This tub joins two side walls under an indoor rental robot. 400 a year. Datum: ground midway between the wheels; x rearward, y right, z up, mm.

Floor top z 24.5. Side walls: inner faces y ±76, M3 at (±65,±67). Battery bridge: M3 at (±34,±50). Three cells 18.6x69, along y at x 0 and ±19.6, leave downward by hand; their lid screws to the bridge at (0,±50).

End walls: outer faces x ±94.5, tops below z 83 (front), 87 (rear). Sensors at y ±50.7, z 57.2: nose 29.2x7.8, M3 18.8 either side.

Rear only, (y,z): switch (-11,54) 19.2x13; jack (13,54) Ø12, flats 11; video (-46.5,75) 15.2x6.2, M3 ±13.5; USB (40,74.5), (50.5,74.5) 5.7x13.1; header (9.5,78) 33x9; charger (17,67) 15.7x8.3; buttons Ø3.5 (-21,78.5), (-21,69); lamps Ø3 (-12.5,68.5), (-6,68.5); board M3 (-12,78), (2,68.5), (31,78), (60,74.5).

Heat inside: 17 W.

The side walls close the sides, so this piece needs only a floor and two ends. I cut it by laser from 1.5 mm 5052 aluminium, fold it and powder coat it. All four bends run across the robot, and the blank is a plain strip 151 mm wide, which leaves 0.5 mm to each side wall.

A 45 degree bevel, 20 mm high, joins the floor to each end wall. It lifts the lower corners to z 43, away from ramps. The walls end at z 81.5 and 86.

The three cells are 57.8 mm wide together, so the opening is 61 x 110. Scallops widen it to 92 mm in the middle, for a finger beside each outer cell.

M3 holes are 3.4 mm, but 4 mm for the bridge, so that its threads have some play. The board's connectors, buttons and lamps get 0.8 mm of play. Eleven slots of 14 x 3 in the floor and eleven in the rear bevel let a little air through. Both rows lie low, only about 10 mm apart in height, so the warm air stays above them and they carry a watt or two of the 17. The other 15 W or so leave through the robot's painted skin: with about 0.1 m² at 10 W/m²K it runs some 15 K above the room, and the air inside is warmer still.

The model, in CadQuery:

```python
"""Lower body."""

import math
import cadquery as cq

CLEARANCE = 23
T, BEND_R, CORNER_R = 1.5, 1.5, 1.5
CLEAR_M3 = 3.4
LOOSE_M3 = 4  # for the battery bridge, whose two feet have four bends between them
WALL_X, BODY_Y, BEVEL = 94.5, 75.5, 20
FLOOR_X = WALL_X - BEVEL
FRONT_WALL_TOP, REAR_WALL_TOP = 81.5, 86
FLOOR_SCREW_X = 65
VENT, VENT_PITCH, VENT_COUNT, VENT_X = (14, 3), 8, 11, -58  # slots in the rear bevel and the floor
HATCH = (61, 110)
HATCH_CORNER = 12
FINGER_ROOM, FINGER_BLEND = (92, 24), 3  # scallops that let a finger in beside each outer cell
FLANGE_SCREW_Y = 67
SENSOR_Y, SENSOR_Z, SENSOR_SCREW_PITCH = 50.7, 57.2, 37.6
SENSOR_WINDOW = (29.8, 8.4)
TRAY_SCREW_X = 34
TRAY_SCREW_Y = 50
REAR_BOARD_AT = (20, 78.5)
REAR_BOARD_HOLES = [(-32, -0.5), (-18, -10), (11, -0.5), (40, -4)]  # a spacer stands within 20 of each socket and button
REAR_USB, REAR_USB_SIZE = [(20, -4), (30.5, -4)], (5.7, 13.1, 10)
EXPANSION, EXPANSION_SIZE = (-10.5, -0.5), (33, 9, 9)  # 2 x 10 box header, 2.54 pitch
BUTTONS = [(-41, 0), (-41, -9.5)]
BUTTON_D = 3.5
LAMPS = [(-32.5, -10), (-26, -10)]
LAMP_D = 3
SWITCH_AT = (-11, 54)
SWITCH_CUT = (19.2, 13)
JACK_AT = (13, 54)
JACK_D = 12
JACK_FLATS = 11
VIDEO_AT = (-46.5, 75)
VIDEO_CUT = (16, 7)
VIDEO_SCREW_PITCH = 27
PANEL_PLAY = 0.8
CONNECTORS = {
    "SH3": (5, 2.9, 4.25, 6.3), "GH3": (7, 4.25, 4.05, 7.3), "GH5": (9.5, 4.25, 4.05, 7.3), "GH12": (18.25, 4.25, 4.05, 7.3),
    "XH2": (7.4, 5.75, 7, 9.8), "XH4": (12.4, 5.75, 7, 9.8), "XH6": (17.4, 5.75, 7, 9.8), "VH2": (7.9, 8.5, 9.4, 16.5),
    "XT30": (10.2, 5.2, 10.7, 18), "NV2": (10.1, 8.5, 9.4, 17), "MF2": (9.65, 5.8, 9.9, 17.6), "MF4": (15.65, 5.8, 9.9, 17.6)}
CHARGE_SOCKET, CHARGE_LATCH = ("MF4", -3, -10.2, 0), 2.5  # the charger's plug stands 8 out of the wall; its thumb latch has room below
SIDES = (-1, 1)


def tan(degrees):
    return math.tan(math.radians(degrees))


def pierce(part, plane, places, size, corner=0):
    """Round holes (size: a diameter) or windows (size: two lengths) through a face of a sheet piece."""
    holes = cq.Workplane(plane).pushPoints(places)
    if not isinstance(size, tuple):
        holes = holes.circle(size / 2).extrude(-T)
    else:
        holes = holes.rect(*size).extrude(-T)
        if corner:
            holes = holes.edges(cq.selectors.ParallelDirSelector(plane.zDir)).fillet(corner)
    return part.cut(holes)


def bends(part, heights, radius):
    """Round the bend lines that lie at these heights."""
    return (
        part.edges("|Y")
        .filter(lambda e: any(abs(e.Center().z - z) < 0.01 for z in heights))
        .fillet(radius)
    )


def rear_panel(u, v):
    """From the rear board to the rear wall."""
    return REAR_BOARD_AT[0] + u, REAR_BOARD_AT[1] + v


def with_play(size):
    return size[0] + PANEL_PLAY, size[1] + PANEL_PLAY


FRONT_WALL = cq.Plane((-WALL_X, 0, 0), (0, -1, 0), (-1, 0, 0))
REAR_WALL = cq.Plane((WALL_X, 0, 0), (0, 1, 0), (1, 0, 0))
UNDERSIDE = cq.Plane((0, 0, CLEARANCE), (1, 0, 0), (0, 0, -1))
REAR_BEVEL = cq.Plane((FLOOR_X + BEVEL / 2, 0, CLEARANCE + BEVEL / 2), (0, 1, 0), (1, 0, -1))
FLOOR_SCREWS = [(i * FLOOR_SCREW_X, j * FLANGE_SCREW_Y) for j in SIDES for i in SIDES]
TRAY_SCREWS = [(i * TRAY_SCREW_X, j * TRAY_SCREW_Y) for j in SIDES for i in SIDES]
SENSOR_SCREWS = [(j * SENSOR_Y + i * SENSOR_SCREW_PITCH / 2, SENSOR_Z) for j in SIDES for i in SIDES]
VIDEO_SCREWS = [(VIDEO_AT[0] + i * VIDEO_SCREW_PITCH / 2, VIDEO_AT[1]) for i in SIDES]

# the bent sheet: floor, two bevels and two walls
inset = T * tan(45 / 2)
body = (
    cq.Workplane("XZ")
    .polyline([
        (-WALL_X, FRONT_WALL_TOP),
        (-WALL_X, CLEARANCE + BEVEL),
        (-FLOOR_X, CLEARANCE),
        (FLOOR_X, CLEARANCE),
        (WALL_X, CLEARANCE + BEVEL),
        (WALL_X, REAR_WALL_TOP),
        (WALL_X - T, REAR_WALL_TOP),
        (WALL_X - T, CLEARANCE + BEVEL + inset),
        (FLOOR_X - inset, CLEARANCE + T),
        (-FLOOR_X + inset, CLEARANCE + T),
        (-WALL_X + T, CLEARANCE + BEVEL + inset),
        (-WALL_X + T, FRONT_WALL_TOP),
    ])
    .close()
    .extrude(BODY_Y, both=True)
)
body = bends(body, (CLEARANCE, CLEARANCE + BEVEL), BEND_R + T)
body = bends(body, (CLEARANCE + T, CLEARANCE + BEVEL + inset), BEND_R)
body = body.edges("|X").filter(lambda e: e.Center().z > FRONT_WALL_TOP - 1).fillet(CORNER_R)

vents = [(k - (VENT_COUNT - 1) / 2) * VENT_PITCH for k in range(VENT_COUNT)]
body = pierce(body, REAR_BEVEL, [(y, 0) for y in vents], VENT[::-1], VENT[1] / 2 - 0.1)
body = pierce(body, UNDERSIDE, [(VENT_X, y) for y in vents], VENT, VENT[1] / 2 - 0.1)

# the opening under the cells with its two finger scallops
hatch = (
    cq.Workplane(UNDERSIDE)
    .rect(*HATCH)
    .extrude(-T)
    .edges("|Z")
    .fillet(HATCH_CORNER)
    .union(cq.Workplane(UNDERSIDE).slot2D(*FINGER_ROOM).extrude(-T))
    .edges("|Z")
    .edges(cq.selectors.BoxSelector(
        (-HATCH[0] / 2 - 1, -FINGER_ROOM[1] / 2 - 1, 0),
        (HATCH[0] / 2 + 1, FINGER_ROOM[1] / 2 + 1, 2 * CLEARANCE),
    ))
    .fillet(FINGER_BLEND)
)
body = body.cut(hatch)
body = pierce(body, UNDERSIDE, FLOOR_SCREWS, CLEAR_M3)
body = pierce(body, UNDERSIDE, TRAY_SCREWS, LOOSE_M3)
for wall in (FRONT_WALL, REAR_WALL):
    body = pierce(body, wall, [(j * SENSOR_Y, SENSOR_Z) for j in SIDES], SENSOR_WINDOW)
    body = pierce(body, wall, SENSOR_SCREWS, CLEAR_M3)

# the rear panel
body = pierce(body, REAR_WALL, [rear_panel(*p) for p in REAR_BOARD_HOLES], CLEAR_M3)
body = pierce(body, REAR_WALL, [rear_panel(*p) for p in REAR_USB], with_play(REAR_USB_SIZE), 0.5)
body = pierce(body, REAR_WALL, [rear_panel(*EXPANSION)], with_play(EXPANSION_SIZE), 0.5)
kind, u, v, _ = CHARGE_SOCKET
body = pierce(body, REAR_WALL, [rear_panel(u, v - CHARGE_LATCH / 2)], with_play((CONNECTORS[kind][0], CONNECTORS[kind][1] + CHARGE_LATCH)), 0.5)
body = pierce(body, REAR_WALL, [rear_panel(*p) for p in BUTTONS], BUTTON_D + PANEL_PLAY)
body = pierce(body, REAR_WALL, [rear_panel(*p) for p in LAMPS], LAMP_D + PANEL_PLAY)
body = pierce(body, REAR_WALL, [SWITCH_AT], SWITCH_CUT)
body = pierce(body, REAR_WALL, [VIDEO_AT], VIDEO_CUT, 1)
body = pierce(body, REAR_WALL, VIDEO_SCREWS, CLEAR_M3)
jack = (
    cq.Workplane(REAR_WALL)
    .pushPoints([JACK_AT])
    .circle(JACK_D / 2 + 0.1)
    .extrude(-T)
    .intersect(cq.Workplane(REAR_WALL).pushPoints([JACK_AT]).rect(2 * JACK_D, JACK_FLATS + 0.2).extrude(-T))
)
body = body.cut(jack)

result = body
```
